A robot's cables rise through the middle of its base joint, and the oil round the joint's gears must not reach them. This part is the cable way. Heights count from the underside of the base's roof.

- Roof: 23 mm thick, bore 52 H7, with three M4 threads opening downward on a 66 mm circle.
- At 23 to 26 mm: an O-ring for a 52 mm diameter, standing still.
- At 63 to 119 mm: a gear hub with a 56 mm bore, turning at up to 1,100 rpm; no contact allowed.
- At 136 to 144 mm: a lip seal for a 52 mm shaft, in the robot's frame, which turns ±180° at up to 30 rpm.
- Above that: a 54 mm bore in the frame, closed by a grommet from 169 mm up.
- Inside: a sheathed 16 mm cable trunk that twists with the frame.
- 1,200 a year, fitted from below.

The part stands still while a seal turns on it, so it needs a round, hard surface and a smooth bore. I turn it from 6061-T6 tube and hard-anodise it. The lip runs at only π × 52 × 30 / 60 = 82 mm/s.

The outside is 51.9 mm. It enters the roof's bore, suits both seals and leaves 2 mm all round inside the spinning hub. A 44 mm bore leaves a wall of about 4 mm and lets the 16 mm trunk lie loose as it twists. The edges have 1 mm chamfers, which keep the cable's sheath off a sharp rim. On the outside at the top that would be too little for the lip seal, which the tube enters from below, against the lip: the end would still be 49.9 mm across, and a seal for a 52 mm shaft needs 48 mm or less. So the outside tapers to 48 mm over its top 5.5 mm, at about 20° to the axis; this leads it through the O-ring too.

The tube rises 167 mm. That is 23 mm past the lip seal and 2 mm short of the grommet. At the bottom a flange of 78 x 5 mm bears on the roof from below, with three 4.5 mm holes for M4 screws.

CAD program (CadQuery, mm):

```python
"""Swivel sleeve."""

import cadquery as cq

BASE_ROOF = 145
SLEEVE_1 = 52
LOBE_TOP = 323
SLEEVE_TOP = LOBE_TOP - 11

LENGTH = SLEEVE_TOP - BASE_ROOF
RADIUS = (SLEEVE_1 - 0.1) / 2

# The points (radius, z) along the outside and back down the bore, with their chamfers
SWIVEL_SLEEVE = [
    (38, -5), (39, -4), (39, -1), (38, 0), (RADIUS, 0), (RADIUS, LENGTH),
    (23, LENGTH), (22, LENGTH - 1), (22, -4), (23, -5),
]
# What is turned off the top to lead it through the O-ring and the lip seal: 48 across at the end, full size 5.5 below it
SLEEVE_TAPER = [(24, LENGTH), (27, LENGTH), (27, LENGTH - 8.5)]

taper = cq.Workplane("XZ").polyline(SLEEVE_TAPER).close().revolve(360, (0, 0), (0, 1))
screws = cq.Workplane("XY", origin=(0, 0, -5)).polarArray(66 / 2, 0, 360, 3).circle(4.5 / 2).extrude(5)

result = (
    cq.Workplane("XZ")
    .polyline(SWIVEL_SLEEVE)
    .close()
    .revolve(360, (0, 0), (0, 1))
    .cut(taper)
    .cut(screws)
)
```
